We need the moving jaw of a monkey wrench, 4,000 a year. It slides on a 25.1 x 14.7 mm steel bar with 0.1 to 0.3 mm total play, and an adjusting screw drives it.

Heights are from the knob's seat on the bar. The fixed jaw's face is at 147 mm, 24 mm thick, reaching 52 mm from the bar's centreline, with a 1 mm radius where it meets the bar. Your face must touch it, and open 55 mm. Nothing of yours may then go below 15 mm. Both ends of the bar are thicker than the bar and cannot come off.

The screw's axis is 21.5 mm in front of the centreline. Its thread is 1/2-10 Acme, left hand, class 2G, from 18.8 mm to its tip at 85.3 mm; the tip is the opening stop.

A nut pushes the face down with 22.3 kN, up to 51 mm from the centreline. Expect dirt, oil and rain.

Since neither end of the bar comes off, the jaw has to close round it. I cast it in 42CrMo4 by the lost-wax process with two straps spread open, tempered to 28 HRC so that they can be pressed shut hot. A 0.2 mm seam stays at the back, with a hole for a 3 mm countersunk rivet in each strap.

The load acts 29.5 mm outside the screw and tips the jaw. I use 75 mm of the 77 mm available, which brings the force at each end down to about 10 kN. The upper strap is 21.5 mm high, the lower 15 mm.

The window is 25.3 x 14.9 mm, and its 1.2 mm mouth chamfer clears the radius under the fixed jaw. Each size is held within 0.1 mm when shut and cold, which gives 0.1 to 0.3 mm play. A window of 25.4 x 15 mm would start at 0.3 mm, the most allowed, and every jaw that came out larger would be too loose. An 18 mm nut sits at the bottom. Above it a cored 14 mm chamber ends 6.7 mm below the face, where the screw tip stops it at 55 mm. Nose and barrel are skin hardened to 45 HRC against wear and bending.

CAD program (CadQuery, mm):

```python
"""Sliding jaw.

y runs up the bar from the jaw's own face, so the jaw lies below y = 0.
x = 0 is the bar's centreline, and the nose points to -x.
"""

import math
import cadquery as cq

WINDOW_W = 25.3  # both sizes leave 0.2 mm play on the bar, the middle of its range
WINDOW_T = 14.9
BAR_L = 147
HEAD_T = 24
NOSE_X = -52.5
NOTCH_L = 15
FACE_STOCK = 2.5
SCREW_X, SCREW_L = -21.5, 70.5
PITCH = 2.54
THREAD_ANGLE = 29
ROOT_D = 9.6
NUT_BORE, NUT_ROOT_D, NUT_ROOT_W = 10.2, 13.3, 0.85  # thread of the nut
END_PLAY = 0.2
KNOB_L = NOTCH_L - END_PLAY
TIP = KNOB_L + SCREW_L
OPENING = 55
JAW_L, JAW_NOSE_H, JAW_SLOPE_X = 75, 4.5, -29.5
UPPER_H, UPPER_BACK, UPPER_CROWN = 21.5, 20, 3
LOWER_H, LOWER_BACK, LOWER_CROWN, LOWER_R = 15, 20, 2, 2.5
BARREL_D, BARREL_BLEND, LIP_X, LIP_R = 22.4, 1.5, -9.5, 6
CORNER_R, EDGE_R, DRAFT = 2, 1, 2
MOUTH = 1.2  # chamfer that clears the root radii of the bar
NUT_L, CHAMBER_D, CHAMBER_SLOT = 18, 14, 12  # cored chamber above the nut
CHAMBER_TOP = TIP - (BAR_L - OPENING)  # the screw bottoms here at full opening
SEAM, SEAM_EDGE = 0.2, 0.3
STRAP_RIVETS = [(18, -UPPER_H / 2), (16.5, LOWER_H / 2 - JAW_L)]
STRAP_HOLE = 3.1
STRAP_SINK = 5.4


def across(y):
    """The plane square to the bar at y, facing down."""
    return cq.Workplane("XZ", origin=(0, y, 0))


def thread_turn(root_d, root_w, open_d):
    """One turn of a left-hand Acme groove about z, from its root to where it opens."""
    open_w = root_w + abs(open_d - root_d) * math.tan(math.radians(THREAD_ANGLE / 2))
    helix = cq.Wire.makeHelix(PITCH, PITCH, root_d / 2, lefthand=True)
    return (
        cq.Workplane("XZ")
        .polyline([(root_d / 2, root_w / 2), (root_d / 2, -root_w / 2),
                   (open_d / 2, -open_w / 2), (open_d / 2, open_w / 2)])
        .close()
        .sweep(cq.Workplane(obj=helix), isFrenet=True)
    )


def jaw_casting():
    """The outside of the sliding jaw, with stock on its face."""
    lower_top = LOWER_H - JAW_L
    # Nose and upper strap
    plan = (
        cq.Sketch()
        .arc((UPPER_BACK, -UPPER_H), (UPPER_BACK + UPPER_CROWN, -UPPER_H / 2),
             (UPPER_BACK - UPPER_CROWN / 2, FACE_STOCK))
        .segment((NOSE_X, FACE_STOCK))
        .segment((NOSE_X, -JAW_NOSE_H))
        .segment((JAW_SLOPE_X, -UPPER_H))
        .close()
        .assemble()
        .vertices()
        .fillet(CORNER_R)
    )
    upper = (
        cq.Workplane("XY")
        .placeSketch(plan)
        .extrude(HEAD_T / 2, taper=DRAFT)
        .faces(">Z").edges().fillet(EDGE_R)
    )
    # Lower strap
    plan = (
        cq.Sketch()
        .arc((LOWER_BACK, -JAW_L), (LOWER_BACK + LOWER_CROWN, lower_top - LOWER_H / 2), (LOWER_BACK, lower_top))
        .segment((NOSE_X, lower_top))
        .segment((NOSE_X, -JAW_L))
        .close()
        .assemble()
        .vertices()
        .fillet(LOWER_R + 1)
    )
    strap = (
        cq.Workplane("XY")
        .placeSketch(plan)
        .extrude(HEAD_T / 2, taper=DRAFT)
        .faces(">Z").edges().fillet(LOWER_R)
        .intersect(
            cq.Workplane("XY", origin=(SCREW_X, 0, 0))
            .box(JAW_L, 4 * JAW_L, 2 * HEAD_T, centered=(False, True, True))
        )
    )
    section = strap.faces("<X").val()
    casting = upper.union(strap).mirror("XY", union=True)
    # The lower strap runs round the front of the screw
    front = cq.Solid.revolve(section, 180, cq.Vector(SCREW_X, 0, 0), cq.Vector(SCREW_X, -1, 0))
    casting = casting.union(cq.Workplane(obj=front))
    # Barrel, with lips that lap the edge of the bar
    barrel = (
        across(-UPPER_H / 2)
        .moveTo(SCREW_X, BARREL_D / 2)
        .threePointArc((SCREW_X - BARREL_D / 2, 0), (SCREW_X, -BARREL_D / 2))
        .lineTo(LIP_X, -BARREL_D / 2)
        .lineTo(LIP_X, BARREL_D / 2)
        .close()
        .extrude(JAW_L - (UPPER_H + LOWER_H) / 2)
        .edges("|Y and >X").fillet(LIP_R)
    )
    # It blends into both straps
    between = cq.selectors.BoxSelector((NOSE_X, lower_top, -HEAD_T), (UPPER_BACK, -UPPER_H, HEAD_T))
    return casting.union(barrel).faces(between).edges("not |Y").fillet(BARREL_BLEND)


def chamber():
    length = JAW_L + CHAMBER_TOP - NUT_L
    slot = (
        across(CHAMBER_TOP)
        .moveTo(SCREW_X, 0)
        .rect(-SCREW_X, CHAMBER_SLOT, centered=(False, True))
        .extrude(length)
    )
    return (
        across(CHAMBER_TOP)
        .moveTo(SCREW_X, 0)
        .circle(CHAMBER_D / 2)
        .extrude(length)
        .union(slot)
        .edges("not(|Y or >X)").fillet(CORNER_R)
    )


jaw = (
    jaw_casting()
    .cut(across(0).rect(4 * JAW_L, 2 * HEAD_T).extrude(-2 * FACE_STOCK))
    .cut(across(0).rect(WINDOW_W, WINDOW_T).extrude(2 * JAW_L))
)
mouth = cq.selectors.BoxSelector((-WINDOW_W / 2 - 1, -1, -WINDOW_T / 2 - 1), (WINDOW_W / 2 + 1, 1, WINDOW_T / 2 + 1))
jaw = jaw.faces(">Y").edges(mouth).chamfer(MOUTH)
jaw = jaw.cut(chamber())

# Seam and rivet holes in the backs of the straps
jaw = jaw.cut(cq.Workplane("XY").box(JAW_L, 4 * JAW_L, SEAM, centered=(False, True, True)))
seam_edges = cq.selectors.BoxSelector((WINDOW_W / 2 + 1, -JAW_L - 1, -SEAM), (JAW_L, 1, SEAM))
jaw = jaw.edges(seam_edges).chamfer(SEAM_EDGE)
for side in (1, -1):
    outside = cq.Workplane(cq.Plane((0, 0, side * HEAD_T / 2), (1, 0, 0), (0, 0, side)))
    jaw = (
        jaw.copyWorkplane(outside)
        .pushPoints([(x, side * y) for x, y in STRAP_RIVETS])
        .cskHole(STRAP_HOLE, STRAP_SINK, 90, depth=HEAD_T / 2)
    )

# The nut
jaw = jaw.cut(across(-JAW_L).moveTo(SCREW_X, 0).circle(NUT_BORE / 2).extrude(NUT_L + 1, both=True))
groove = thread_turn(NUT_ROOT_D, NUT_ROOT_W, ROOT_D).rotate((0, 0, 0), (1, 0, 0), -90)
for turn in range(-1, math.ceil(NUT_L / PITCH) + 1):
    jaw = jaw.cut(groove.translate((SCREW_X, turn * PITCH - JAW_L, 0)))

result = jaw
```
